Each side of a spinning cassette cage needs a member that flanks the cassette's wall and ties the rear disc to the front ring, 158.75 mm apart between faces. Level with the spin axis, the wall needs everything kept at least 79 mm out, while the ring's opening reaches 104.8 mm and its rim 139.7 mm; the cassette enters from the ring end and must not catch. The cage turns at 1,800 rpm in deionised water, both ends are welded, and 300 pieces a year are wanted.

A straight rod beside the wall would end in the ring's opening, about 16 mm short of metal. So I bend the front end outward into a foot. One piece then replaces a rod and a bracket, and the bend gives the cassette a rounded lead-in.

It is 9.525 mm bright bar in 316L, with its axis 84 mm out, which puts the inner side at 79.2 mm. The bend is 14.3 mm on the centreline, an inside radius of one rod diameter, which suits solid bar on a simple bender.

The foot reaches 35 mm from the rod's axis and overlaps the ring by 14 mm. Its underside is milled to leave 6.35 mm of height, so it sits on a flat about 9 mm wide instead of a line.

The part in build123d (millimetres):

```python
"""Side rod. Z = 0 is the ring's inner face, X = 0 the rod's own axis, 84 mm from the spin axis; +X points outward."""

from build123d import *

CAGE_L = 158.75  # clear length between ring and disc
ROD_D = 9.525
SIDE_BEND_R = 14.3
FOOT_L, FOOT_H = 35, 6.35  # the foot is milled flat where it lies on the ring
FOOT_AXIS_Z = FOOT_H - ROD_D / 2

with BuildPart() as rod:
    with BuildLine(Plane.XZ):
        FilletPolyline((0, CAGE_L), (0, FOOT_AXIS_Z), (FOOT_L, FOOT_AXIS_Z), radius=SIDE_BEND_R)
    with BuildSketch(Plane.XY.offset(CAGE_L)):
        Circle(ROD_D / 2)
    sweep()
    split(bisect_by=Plane.XY)

result = rod.part
```
